Design the rear half of the deck on a wall printer's base. Datum: x from the base's middle, y from the mast's front face.

- The front deck, 499 wide, ends at y 120.
- Frame plates below have M4 threads at x ±244, y 132, 300 and 440, and at y 461.5, x ±70 and ±220. The frame's rear face is at y 469.
- A 60 square post stands on top at (−30, 305), with M8 threads at ±15.
- A motor plate hangs below at y 334, with M5 threads at x −100, 12 and 100. It carries about 5 kg.
- Two belt strands pass at x −76 to −42, y 344 to 359.
- On top sit a guard (M4 at x −71 and −47, y 396) and a switch bracket (M4 at x −59 and −47, y 265). The switch's 3 mm lead passes at (−81, 225).

The belt pulls post and motor plate together with 400 N. Apart from those of guard and bracket, no screw heads may stand above the top. 200 a year.

Everything here is holes in one plane, so it is a flat plate: laser cut from 6061-T6, then countersunk and tapped in a jig, and powder coated.

The M8 screws into the post settle the thickness. They go in from below with countersunk heads 4.5 mm deep. An 8 mm plate leaves 3.5 mm under them; 6 mm would leave only 1.5. It also gives the guard's and bracket's M4 screws 8 mm of thread, so they need no nuts.

The outline is 499 wide and runs from y 121, a 1 mm gap behind the front deck, to 469, flush with the frame. Frame and motor-plate screws are countersunk from above.

The belt window is 44 × 25, which leaves 5 mm beside the strands and at least 4 mm at their edges. The switch lead gets a 16 × 10 slot with round ends, large enough for a grommet.

The part in CadQuery (millimetres):

```python
"""Rear deck."""

import cadquery as cq

BOTH = (-1, 1)
CLEAR = {3: 3.4, 4: 4.5, 5: 5.5, 6: 6.6, 8: 9}
SINK = {3: 6.72, 4: 8.96, 5: 11.2, 6: 13.44, 8: 17.92}  # ISO 10642 heads
CELL = 30
PLATE_T = 8
FRAME_X, FRAME_FRONT, FRAME_REAR, DECK_SEAM = 248, -33, 467, 120
SKIRT_T = 1.5
DECK_X = FRAME_X + SKIRT_T
END_X, SIDE_YS = FRAME_X - PLATE_T / 2, (FRAME_FRONT + 5.5, FRAME_REAR - 5.5)
REAR_T = 15
DECK_REAR = SIDE_YS[1] + REAR_T / 2
SIDE_SCREW_XS = (-220, -70, 70, 220)
END_SCREW_YS = (-5, 105, 132, 300, 440)
REAR_DECK_SCREWS = [(x, SIDE_YS[1]) for x in SIDE_SCREW_XS] + [(s * END_X, y) for s in BOTH for y in END_SCREW_YS if y > DECK_SEAM]
SWITCH_SLOT = (16, 10)
BELT_Y = 351.5
LIFT_X = -59
MOTOR_FACE_Y = 329
MOTOR_PLATE_T = 10
MOTOR_PLATE_SCREWS = (-100, 12, 100)
POST_X, POST_Y = -30, 305
GUARD_SCREWS = ((-12, 396), (12, 396))
BELT_WINDOW = (44, 25)  # the lift belt passes the deck here
HOME_SWITCH = (-76, 265, 280)
HOME_LEAD = (-81, 225)
HOME_FEET = (17, 29)

plate = (
    cq.Workplane("XY", origin=(0, DECK_SEAM + 1, 0))
    .box(2 * DECK_X, DECK_REAR - DECK_SEAM - 1, PLATE_T, centered=(True, False, False))
    .edges("|Z and >Y")
    .fillet(3)
)

belt_window = (
    cq.Workplane("XY", origin=(LIFT_X, BELT_Y + 1, 0))
    .box(*BELT_WINDOW, PLATE_T, centered=(True, True, False))
    .edges("|Z")
    .fillet(4)
)

lead_slot = cq.Workplane("XY", origin=(*HOME_LEAD, 0)).slot2D(*SWITCH_SLOT).extrude(PLATE_T)

result = (
    plate.cut(belt_window)
    .faces(">Z")
    .workplane(origin=(0, 0, 0))
    .pushPoints(REAR_DECK_SCREWS)
    .cskHole(CLEAR[4], SINK[4], 90)
    .faces(">Z")
    .workplane(origin=(0, 0, 0))
    .pushPoints([(x, MOTOR_FACE_Y + MOTOR_PLATE_T / 2) for x in MOTOR_PLATE_SCREWS])
    .cskHole(CLEAR[5], SINK[5], 90)
    .faces("<Z")
    .workplane(origin=(POST_X, POST_Y, 0))
    .rarray(CELL, CELL, 2, 2)
    .cskHole(CLEAR[8], SINK[8], 90)
    .faces(">Z")
    .workplane(origin=(0, 0, 0))
    .pushPoints([(LIFT_X + x, y) for x, y in GUARD_SCREWS] + [(HOME_SWITCH[0] + x, HOME_SWITCH[1]) for x in HOME_FEET])
    .hole(4)
    .cut(lead_slot)
)
```
